Thin tube and sheet can't hold an M10 thread, and our road sweeper needs one in 24 places. Design a single piece for all of them.

The places that limit it:
- under the body's 30 × 30 mm posts, where an M10 bolt of class 8.8 comes up from below and is fully tightened;
- between two upright roof plates, 30 mm apart, for a lifting eye;
- under a frame rail 40 mm wide, for the 9 mm long stud of a rubber stop that pushes up with as much as 6.6 kN;
- under the seat, and behind the knobs of a filter box.

All neighbours are weldable steel, painted after welding. That makes 1,200 a year, so handling time counts.

The thread decides the thickness. Ten millimetres of S235 give an M10 thread about 250 mm² of shear area, which strips at roughly 50 kN. The bolt's own proof load is about 34 kN, so the bolt yields first. The 9 mm stud also fits without touching bottom.

The roof plates decide the width: 30 mm drops between them and is welded on both sides. The length is 40, which leaves 5 mm on two sides of a 30 mm post for the weld. Under the 40 mm rail the 30 mm width leaves the same. The stop's 6.6 kN over 1,200 mm² is only 5.5 MPa.

The blanks are laser-cut from plate with 3 mm corners, and then tapped right through. The pad is symmetrical, so the welder can pick it up either way. At 1,200 a year that saves more than trimming the shape for each place.

The part in FreeCAD (millimetres):

```python
"""Mount pad."""

import FreeCAD as App
import Part
from FreeCAD import Vector

PAD = (40, 30, 10)


def make_mount_pad():
    length, width, t = PAD
    pad = Part.makeBox(length, width, t, Vector(-length / 2, -width / 2, -t / 2))
    corners = [e for e in pad.Edges if abs(e.BoundBox.ZLength - t) < 1e-3]
    pad = pad.makeFillet(3, corners)
    bore = Part.makeCylinder(10 / 2, t + 2, Vector(0, 0, -t / 2 - 1))
    return pad.cut(bore)


result = make_mount_pad()
Part.show(result)
```
